This piece holds a lid's two pivots up in their seats and stops the lid when it is open. We need 100,000 a year.

Datum: middle of the pivot axis; x along it, y to the rear, z up.
- Pivots: 5 mm across, from x = ±15.5 to ±19.5. The deck above has half seats, open downward at z = -0.5.
- Lid arms: x = ±11.5 to ±15.5, sweeping a radius of 20 below the axis.
- Open lid: flat toes come up against this piece at z = -8.5, y = 11 to 18, out to x = ±19.5.
- Shut lid: its foot hangs down to z = -6, between x = ±15.5 and y = 13.5 to 35. The deck's slot above it, x = ±16.3 and y = 4.2 to 36.3 in an underside at z = -0.5, must be closed from below against dirt.
- Deck posts with 1.8 pilot holes end at z = -6.5, at x = ±22, y = 9 and 32.
- A circuit board, its underside at z = -4.3, leaves x = ±25.3 free behind y = 5.7, and from there forward to y = -5 only x = ±10.7 to ±20.3.

A hand may push the open lid with 10 N, 157 mm from the axis.

The hand's push is 10 × 157 = 1,570 N mm. It presses the pivots down and the toes up, so the piece must be a stiff beam between them.

Two cheeks, 3 thick and 8 high, do this. If they took the whole couple, each would see 785 / (3 × 8² / 6) = 25 MPa. That is a lot for ABS under a hand that lingers, so I mould it in PA6 with 30% glass.

The cheeks stand at x = 15.9 to 18.9, 0.4 clear of the arms. Saddles 5.3 across in their tops complete the deck's seats. A 2 mm floor fills the height between posts and toes. It closes the slot from y = 21 rearward. If it ended there over its full width, the front 16.8 of the slot would stay open, and dirt could also fall through between the two arms, where nothing swings so low. So the floor has a tongue there, x = ±11, 0.5 clear of the arms. It runs forward to y = 4, where it passes 2.2 under the circuit board. Only the arms' own gaps stay open, 4.9 wide each, because the arms swing through them. A rear wall joins the cheeks.

Wings carry four 2.4 holes for tapping screws. The front pair holds the couple over 23 mm: 1,570 / 23 / 2 = 34 N each. Everything draws upward from the flat underside, so the mould needs no slide.

The part in CadQuery (millimetres):

```python
"""Hinge bracket. Its cheeks close the seats of the pivots and take the toes; its floor shuts the slot under the hinge's foot, all but the arms' gaps.

The brief's datum, the middle of the pivot axis, lies at y = -83, z = 62 here."""

import cadquery as cq

DRAFT = 0.6
THIN = 1.6  # inner walls
LEAD = 0.3  # lead-in of the screw holes
CLEAR = 2.4
SEAT_Z = 61.5
PIVOT_Y = -83
PIVOT_Z = 62
PIVOT_D = 5
PIVOT_PLAY = 0.3
BRACKET_Z, BRACKET_T, BRACKET_HALF, BRACKET_Y, CHEEK_X = 53.5, 2, 24.8, (-76.8, -62, -45.2), (15.9, 18.9)
BRACKET_SCREWS = [(s * 22, y) for y in (-74, -51) for s in (1, -1)]
TONGUE_HALF, TONGUE_Y = 11, -79  # the floor's tongue between the lid's arms: half its width, and its front edge


def mirrored(half):
    return [*half, *[(-x, y) for x, y in half[::-1]]]


(wing, front, rear), (inner, outer), nose = BRACKET_Y, CHEEK_X, PIVOT_Y - PIVOT_D / 2 - 1.8

base = cq.Workplane("XY", origin=(0, 0, BRACKET_Z))
floor = base.polyline(
    mirrored([(TONGUE_HALF, TONGUE_Y), (TONGUE_HALF, front), (inner + 1, front), (inner + 1, wing), (BRACKET_HALF, wing), (BRACKET_HALF, rear)])
).close().extrude(BRACKET_T)
cheeks = base.polyline(
    mirrored([(inner, rear - THIN), (inner, nose), (outer, nose), (outer, rear)])
).close().extrude(SEAT_Z - BRACKET_Z, taper=DRAFT)
pivot = (
    cq.Workplane("YZ", origin=(0, PIVOT_Y, PIVOT_Z))
    .circle((PIVOT_D + PIVOT_PLAY) / 2)
    .extrude(BRACKET_HALF, both=True)
)

result = (
    floor.union(cheeks)
    .cut(pivot)
    .copyWorkplane(cq.Workplane("XY", origin=(0, 0, BRACKET_Z + BRACKET_T)))
    .pushPoints(BRACKET_SCREWS)
    .cskHole(CLEAR, CLEAR + 2 * LEAD, 90)
)
```
